Seal the lid of a motor's terminal box against dust and water jets (IP55). The motor sits on an oily gearbox.

The box rim is 97 mm square and 3 mm wide along the sides. In each corner it widens inwards round an M4 screw, to 4 mm from the screw's centre; the screws stand on an 87 mm square and pass through 4.8 mm holes in the lid. The lid lies flat on the seal and has a skirt, 98.2 mm square inside, that comes down round it. Both faces are painted castings, not machined, so expect small unevenness. Fitters open the lid now and then, and the seal must stay usable and easy to put back. 2,500 a year.

Unmachined, painted faces need something soft, and oil nearby rules out natural rubber, so this is NBR sheet, 1.5 mm thick. Squeezed to 1.25 mm it gives 17 %, which takes up unevenness. The rubber spreads by about 0.3 mm on each side and so stands a little off the 3 mm rim; that does no harm, with the open box inside and 0.35 mm of room to the skirt outside.

The outline is 97.5 mm square with rounded corners, so the lid's skirt keeps it in place while the screws go in. The sides are strips 3.25 mm wide. In the corners the opening steps in and leaves 2.9 mm of rubber on the inner side of each screw hole. Rim and lid squeeze 1.6 mm of that, from the edge of the lid's hole to the edge of the rim; the rest is free. The seal line therefore runs inside the screws, and their holes needn't be tight.

The 4.2 mm holes place the gasket on the screws but don't grip them, so it can drop off when the lid is lifted, and the fitter should keep a hand on it. It goes back any way round and either face up. A flat shape with no thin tongues is cut in one stroke of a steel-rule die.

The part in OpenSCAD (millimetres):

```openscad
// Lid gasket.

$fn = 96;

BOX_W = 97;
BOX_WALL = 3;
LID_SCREWS = 87;
RUBBER_T = 1.5;

width = BOX_W + 0.5;

module corners(width, length) {
    for (x = [-1, 1], y = [-1, 1])
        translate([x * width / 2, y * length / 2])
            children();
}

module rounded_square(size, r) {
    offset(r = r)
        square(size - 2 * r, center = true);
}

// A square whose corners stay clear of the lid's screws.
module box_mouth(width, clear) {
    difference() {
        square(width, center = true);
        corners(LID_SCREWS + 14, LID_SCREWS + 14)
            rounded_square(14 + 2 * clear, clear);
    }
}

linear_extrude(RUBBER_T)
    difference() {
        rounded_square(width, 5.5);
        box_mouth(BOX_W - 2 * BOX_WALL, 5);
        corners(LID_SCREWS, LID_SCREWS)
            circle(d = 4.2);
    }
```
